If the battery fails, the wearer of our prosthetic hand must be able to open its grip with the other hand. The worm shaft of the drive ends just above the wrist, and I want a small wheel on it that a thumb can roll. Yearly need: 26.

From the wrist plate's inner face: the shaft's foot starts 0.4 mm up and is 5.008 mm in diameter; the bearing and its housing start 4 mm up. The foot has a lead-in but no flat or thread. The hand's outer surface passes 8.7 mm from the shaft's axis, and the cover will have an opening there to suit the wheel.

Loosening a full grip takes up to about 200 N mm. The wheel should be easy to find through a glove, but not catch on sleeves. It turns with the motor all day.

The wheel must reach the surface but hardly pass it. At 18.5 mm in diameter its rim stands about 0.5 mm out, enough for a thumb to catch. The 200 N mm then needs 200 / 9.25 = 22 N at the rim, and the knurl gives grip for it.

There is 4 mm between wrist plate and bearing. A 3.2 mm wide wheel, flush with the shaft's foot, keeps 0.4 mm on both sides.

With no flat or thread on the shaft, I press it on. The bore is reamed to 4.98 mm, which gives 0.028 mm of interference.

It is a plain ring, turned, knurled and reamed from 7075-T6 bar. Aluminium keeps it light on a shaft that spins at each grasp.

The model, in CadQuery:

```python
"""Hand wheel. Its rim is knurled, which the model leaves out.

z = 0 is level with the shaft's foot, 0.4 mm above the wrist plate's inner face.
"""

import cadquery as cq

TIGHT = 0.02
LOWER_BEARING = (5, 11, 5, 7)
HAND_WHEEL = (18.5, 3.2)  # on the worm's foot, in a notch of the cover: rolled with a thumb, it lets go of the grip without power


HAND_WHEEL_BORE = LOWER_BEARING[0] - TIGHT


def ring(bore, outside, width):
    return cq.Workplane("XY").circle(outside / 2).circle(bore / 2).extrude(width)


result = ring(HAND_WHEEL_BORE, *HAND_WHEEL)
```
